Two upright sheet braces keep a milking robot's casing from being pushed over by the cow. Each needs a foot that ties it to the deck.

Datum: the back face of the casing's inner wall, on the brace's centre line, at deck level.

- The brace is a 4.8 mm sheet standing on the centre line, from the wall toward the cow.
- The casing's outer shell has its inner face 229 from the datum.
- Two M10 anchor threads lie under the deck at 192 from the datum, 40 to each side.
- Worst load: the cow leans with 1.5 kN, 810 above the deck, toward the inner wall, and one brace takes it all.
- Wet, with acid and alkali.
- 600 a year.

The lean makes 1.5 kN × 810 mm = 1.2 kN·m. The foot tips about the inner wall, 192 mm from the anchors, so they pull with 6.3 kN, or 3.2 kN each. Each bolt stands 37.6 mm from the brace's face and bends the plate with 119 N·m.

About 72 mm of the plate's length resists that. At 12.7 mm thick the stress is 61 N/mm². A 6.35 mm plate would see about 245 N/mm² and yield, so I keep the thick one.

The rest is a plain rectangle in stainless 304, laser cut: 110 mm wide, to hold both bolts, and 228 mm long, which reaches from the wall to 1 mm short of the shell. The corners have 6 mm radii. Two 11 mm holes let the M10 bolts find their threads. The brace is welded along the middle.

The model, in CadQuery:

```python
"""Buttress foot. The brief's datum, on the back face of the inner wall, lies at y = SPINE_Y + PLATE5 = 372.76 here; y points toward the cow."""

import cadquery as cq

GAUGE11 = 3.04
PLATE5 = 4.76
PLATE13 = 12.7
CLEAR = {3: 3.4, 4: 4.5, 5: 5.5, 6: 6.6, 8: 9, 10: 11, 12: 13.5}  # ISO 273 medium
PLINTH_X = (-2340, 1620)
FRAME_TUBE = 50.8
CROSS_RAILS = 9
PLINTH_LENGTH = PLINTH_X[1] - PLINTH_X[0]
RAIL_PITCH = (PLINTH_LENGTH - FRAME_TUBE) / (CROSS_RAILS - 1)
CROSS_X = [PLINTH_X[0] + FRAME_TUBE / 2 + RAIL_PITCH * k for k in range(CROSS_RAILS)]
BUTTRESS_X = (CROSS_X[4], CROSS_X[7])
ANCHORS = {
    "buttress": [(x + dx, 565) for x in BUTTRESS_X for dx in (-40, 40)],
}
MODULE_Y = 480
SHELL_DEPTH = 125
MODULE_BACK = MODULE_Y + SHELL_DEPTH
SPINE_Y = 368

foot = (
    cq.Workplane("XY", origin=(0, SPINE_Y + PLATE5, 0))
    .box(110, MODULE_BACK - GAUGE11 - 1 - (SPINE_Y + PLATE5), PLATE13, centered=(True, False, False))
    .edges("|Z")
    .fillet(6)
    .faces(">Z")
    .workplane(origin=(0, 0, 0))
    .pushPoints([(x - BUTTRESS_X[0], y) for x, y in ANCHORS["buttress"][:2]])
    .hole(CLEAR[10])
)

result = foot
```
